- Carries a touchscreen in front of a patient table's accessory rail, tilted toward a standing operator.
- Datum: the rail's top edge, on its middle line; the rail is 10 mm thick.
- A clamp grips the rail from below and pulls on this part with two M5 screws, 40 mm apart and 12 mm in front of the middle line. It is 60 mm long, and its heel bears on this part's underside 20 to 25 mm in front of that line.
- Screen: its 5 mm back plate slopes down toward the operator by 21°, with its middle about 116 mm and its front edge about 224 mm in front of the rail's middle line. Four M5 screws from below pass both pieces, 80 mm apart across, 25 mm above and 35 mm below that middle along the slope.
- Load: the screen's 2.5 kg, with back plate, bezel and joystick, and someone leaning on it with 400 N.
- 300 a year.

One bend gives the tilt, so a strip of 5 mm S355 steel sheet is laser-cut, folded by 21° with an 8 mm inner radius, and zinc-plated. The fold runs across the sheet's rolling direction, and so the steel takes that radius without cracking.

- The flat part is 78 mm long. It lies on the rail and reaches 16 mm behind its middle line.
- The sloping part is 110 mm long and takes all four screen screws.
- The width is 160 mm, but the clamp holds only 60 mm of it. Leaning on the screen's front edge, 199 mm in front of the clamp's heel, stresses the sheet there by up to 400 × 199 / (60 × 5² / 6) = 318 MPa, and the weight of screen and bracket adds 12 MPa. Aluminium 5052 yields at about 190 MPa and would bend for good. S355 yields at 355 MPa and holds the 330 MPa, though with only 7% to spare. In steel the bracket weighs 1.2 kg, against 0.4 kg in aluminium.
- The clamp's M5 threads are cut straight into the sheet, so no loose nuts are needed under the screen.

The part in build123d (millimetres):

```python
"""Screen bracket."""

import math
from collections import namedtuple
from functools import cache
from build123d import *

ADD = Mode.ADD
CUT = Mode.SUBTRACT
X, Y, Z = Vector(1, 0, 0), Vector(0, 1, 0), Vector(0, 0, 1)
SIDE = Plane(origin=(0, 0, 0), x_dir=Y, z_dir=X)  # sketches in y and z; its normal is +x


def polar(radius, degrees):
    return radius * math.cos(math.radians(degrees)), radius * math.sin(math.radians(degrees))


def at(x, y, z, way=Z):
    """A place whose z axis points along way."""
    way = Vector(way).normalized()
    across = X if abs(way.X) < 0.9 else Y
    return Plane(origin=(x, y, z), x_dir=across - way * across.dot(way), z_dir=way).location


def grid(centre, across, along):
    return [centre * Pos(u, v) for u in across for v in along]


def rod(places, diameter, z0, z1, mode=ADD):
    """A cylinder along the z axis of each place."""
    one = Solid.make_cylinder(diameter / 2, abs(z1 - z0), Plane((0, 0, min(z0, z1))))
    add([one.moved(p) for p in (places if isinstance(places, list) else [places])], mode=mode)


def bore(places, diameter, z0, z1):
    rod(places, diameter, z0, z1, CUT)


def figure(corners, inset=0.0):
    """A wire through corners (u, v) or (u, v, radius), counter-clockwise, with its sides moved in by inset."""
    edges, ends = [], []
    for before, corner, after in zip(corners[-1:] + corners[:-1], corners, corners[1:] + corners[:1]):
        p = Vector(*corner[:2])
        a, b = (p - Vector(*before[:2])).normalized(), (Vector(*after[:2]) - p).normalized()
        turn = math.atan2(a.cross(b).Z, a.dot(b))
        left = Z.cross(a + b).normalized()
        p += left * (inset / math.cos(turn / 2))
        radius = corner[2] - math.copysign(1, turn) * inset if len(corner) > 2 and corner[2] else 0
        lead = radius * abs(math.tan(turn / 2))
        ends.append((p - a * lead, p + left * math.copysign(radius / math.cos(turn / 2) - radius, turn), p + b * lead))
    for (start, middle, end), following in zip(ends, ends[1:] + ends[:1]):
        if (end - start).length > 1e-6:
            edges.append(Edge.make_three_point_arc(start, middle, end))
        if (following[0] - end).length > 1e-6:
            edges.append(Edge.make_line(end, following[0]))
    return Wire(edges)


def prism(corners, plane, w0, w1, inset=0.0):
    return Solid.extrude(plane.offset(w0) * Face(figure(corners, inset)), plane.z_dir * (w1 - w0))


def slab(corners, plane, w0, w1, mode=ADD):
    add(prism(corners, plane, w0, w1), mode=mode)


def band(path, thickness, radius):
    """The section of a sheet bent along path, whose points lie on its left face; radius is the inner one."""
    ways = [(Vector(*b) - Vector(*a)).normalized() for a, b in zip(path, path[1:])]
    left, right = [], []
    for k, point in enumerate(path):
        a, b = ways[max(k - 1, 0)], ways[min(k, len(ways) - 1)]
        out = (a + b).cross(Z).normalized()
        far, turn = Vector(*point) + out * (thickness / out.dot(a.cross(Z))), a.cross(b).Z
        radii = (0, 0) if abs(turn) < 1e-9 else (radius, radius + thickness) if turn > 0 else (radius + thickness, radius)
        left.append((*point, radii[0]))
        right.append((far.X, far.Y, radii[1]))
    return right + left[::-1]


CAP = "ISO4762"
FLAT = "ISO10642"
POST = "standoff"
PITCH = {3: 0.5, 4: 0.7, 5: 0.8, 6: 1, 8: 1.25, 10: 1.5, 12: 1.75, 16: 2}
CLEARANCE = {3: 3.4, 4: 4.5, 5: 5.5, 6: 6.6, 8: 9, 10: 11, 12: 13.5, 16: 17.5}
COUNTERBORE = {4: 8, 5: 10, 6: 11, 8: 15, 10: 18, 12: 20}
STUD = 8  # length of a standoff's thread
WALL = 4
Bolts = namedtuple("Bolts", "kind d length grip places sunk", defaults=[0])


def reach(bolts):
    """How far below each place the thread is cut."""
    return math.ceil((STUD if bolts.kind == POST else bolts.sunk + bolts.length) + 1.5 * PITCH[bolts.d])


def clear(*patterns):
    for b in patterns:
        bore(b.places, CLEARANCE[b.d], 1, -b.grip - (0.5 if b.grip <= WALL else 0))
        if b.kind == FLAT:
            cone = Solid.make_cone(b.d / 2, 1.12 * b.d + 0.5, 0.62 * b.d + 0.5, Plane((0, 0, -0.62 * b.d)))
            add([cone.moved(p) for p in b.places], mode=CUT)
        elif b.sunk:
            bore(b.places, COUNTERBORE[b.d], 1, -b.sunk)


def tapped(*patterns, through=0):
    """Threads at their major diameter; through is the thickness of a wall that they pass."""
    for b in patterns:
        bore(b.places, b.d, -b.grip, -b.grip - through if through else -reach(b))


def repeated(bolts, places):
    return bolts._replace(places=[p * q for p in places for q in bolts.places])


SIDE_RAIL_HIGH = 25
CHASSIS_T = 5
BOX_REAR = 26
SCREEN_TILT = 21
SCREEN_KNEE = -62
CLAMP_DEEP = SIDE_RAIL_HIGH + 10
CLAMP_SCREWS = Bolts(CAP, 5, 40, CLAMP_DEEP, grid(at(0, -12, -CLAMP_DEEP, -Z), (-20, 20), [0]))
SCREEN = Pos(0, SCREEN_KNEE, CHASSIS_T) * Rot(SCREEN_TILT, 0, 0) * Pos(0, -58, CHASSIS_T)  # on top of the screen's back plate
SCREEN_BRACKET = [(BOX_REAR - 10, CHASSIS_T), (SCREEN_KNEE, CHASSIS_T), tuple(Vector(SCREEN_KNEE, CHASSIS_T) - polar(110, SCREEN_TILT))[:2]]
SCREEN_BOLTS = Bolts(CAP, 5, 20, 2 * CHASSIS_T, grid(at(0, 0, -2 * CHASSIS_T, -Z), (-40, 40), (-25, 35)))
BRACKET_HALF, BRACKET_R = 80, 8


@cache
def make_screen_bracket():
    """Of S355 steel: aluminium 5052 would bend for good under someone who leans on the screen."""
    with BuildPart() as bracket:
        slab(band(SCREEN_BRACKET[::-1], CHASSIS_T, BRACKET_R), SIDE, -BRACKET_HALF, BRACKET_HALF)
        clear(repeated(SCREEN_BOLTS, [SCREEN]))
        tapped(CLAMP_SCREWS, through=CHASSIS_T)
    return bracket.part


result = make_screen_bracket()
```
